- Upright at a front corner of a 19-inch electronics rack, 600 mm wide over its two front posts.
- Datum: the post's outer front corner on the rack's floor plate; x runs back, y inward, z up.
- The top cover rests on it at z = 1747.5.
- Rails 70 mm high meet it at z = 0 to 70 and 1593 to 1663: one from behind, and one from the side over x = 0 to 50.
- On its inner face sits the strip that the units are screwed to, at x = 45 to 49. The units' handles and switches stand up to 39 mm in front of it and should be shielded.
- Five angles that carry heavy units lie along the inner face from x = 75 back, and need 25 mm of contact.
- Unit fronts are 482.6 mm wide and need 8 mm free at each side.
- Load: the rack weighs an estimated 220 kg. If it rocks, two posts carry 1.1 kN each.
- Indoors; 80 a year.

What is fixed to the inner face sets the depth. The angles start at 75 mm and need 25 mm, so the post is 100 mm deep. The same depth puts the handles behind its front edge, where a passing trolley can't catch them.

The width is 50 mm. Two posts leave 600 - 100 = 500 mm, which gives the unit fronts 8.7 mm at each side.

That makes it a stock size of rectangular tube, 100 x 50 mm with a 2 mm wall. The section is about 584 mm², so 1.1 kN causes only 1.9 MPa. The wall is chosen to be light yet thick enough to weld, and a post weighs about 8 kg.

It is sawn square to 1747.5 mm from S235 and has no holes, because floor, rails, strip and angles are all welded on. It can therefore stand at either side. The whole frame is powder coated after welding.

CAD program (OpenSCAD, mm):

```openscad
// Rack front post. The origin is the middle of its lower end, so the brief's datum corner lies at (-50, -25, 0).

$fn = 96;

PANEL_T = 1.5;
CAB_WALL = 2;
TUBE = 50;
RACK_Z0 = 125;
RACK_Z1 = 1878;
RACK_FRONT = 100;
RACK_FLOOR_T = 4;
RACK_POST_Z = RACK_Z0 + RACK_FLOOR_T;
RACK_POST_L = RACK_Z1 - PANEL_T - RACK_POST_Z;

module box_tube(w, h, wall, length) {
    linear_extrude(length)
        difference() {
            offset(r = wall)
                square([w - 2 * wall, h - 2 * wall], center = true);
            square([w - 2 * wall, h - 2 * wall], center = true);
        }
}

box_tube(RACK_FRONT, TUBE, CAB_WALL, RACK_POST_L);
```
